This is the outer ring of a diesel's gerotor oil pump, which delivers 20 l/min at 4 bar and turns in a round iron pocket of 52 mm diameter and 18 mm depth. The inner rotor has five lobes, with tips 19.4 mm and roots 13.4 mm from its own axis, which lies 3 mm beside the pocket's; its flanks are the curve rolled out by six round lobes of 9.5 mm radius on a circle of 26 mm radius, less 0.08 mm of play. It runs at 1,800 rpm and drives the ring at five sixths of that, in strained but unfiltered engine oil, and one pump goes into each of 200 engines a year.

The ring needs six exact lobes on its inside, where a cutter or a grinding wheel reaches badly. Pressing it from steel powder and sintering it costs a tool, but gives the lobes to size. Only the rim and the two faces are ground.

The lobes are round, of 9.5 mm radius on a 26 mm circle, to suit the inner rotor. Between them the ring is cut back to 45.4 mm diameter. The inner tips reach 19.4 + 3 = 22.4 mm from the ring's axis, so they pass the 22.7 mm root with 0.3 mm to spare. Fillets of 1 mm ease the corners.

The rim is 51.9 mm, with 0.1 mm of play in the pocket for an oil film. At 17.9 mm the ring is 0.1 mm shorter than the pocket, enough to turn freely with little leakage past its faces.

At the roots 3.25 mm of steel remain. At 4 bar they carry 0.4 x 22.7 / 3.25 = 3 MPa.

The model, in CadQuery:

```python
"""Outer pump rotor."""

import cadquery as cq

BLOCK_X1 = 326
CASE_WALL_X = BLOCK_X1 + 6
LOBES = 5
ECCENTRICITY = 3
LOBE_CIRCLE_R = 26
LOBE_R = 9.5
OUTER_ROTOR_D = 52
LOBE_ROOT_D = 2 * (LOBE_CIRCLE_R - LOBE_R + 2 * ECCENTRICITY + 0.2)
OIL_PUMP_FLOOR = BLOCK_X1 - 12
ROTOR_FACES = (OIL_PUMP_FLOOR + 0.05, CASE_WALL_X - 0.05)

width = ROTOR_FACES[1] - ROTOR_FACES[0]
end_face = cq.Workplane("YZ", origin=(ROTOR_FACES[0], 0, 0))

lobes = end_face.polarArray(LOBE_CIRCLE_R, 0, 360, LOBES + 1).circle(LOBE_R).extrude(width)
bore = end_face.circle(LOBE_ROOT_D / 2).extrude(width).cut(lobes).edges("|X").fillet(1)

result = end_face.circle((OUTER_ROTOR_D - 0.1) / 2).extrude(width).cut(bore)
```
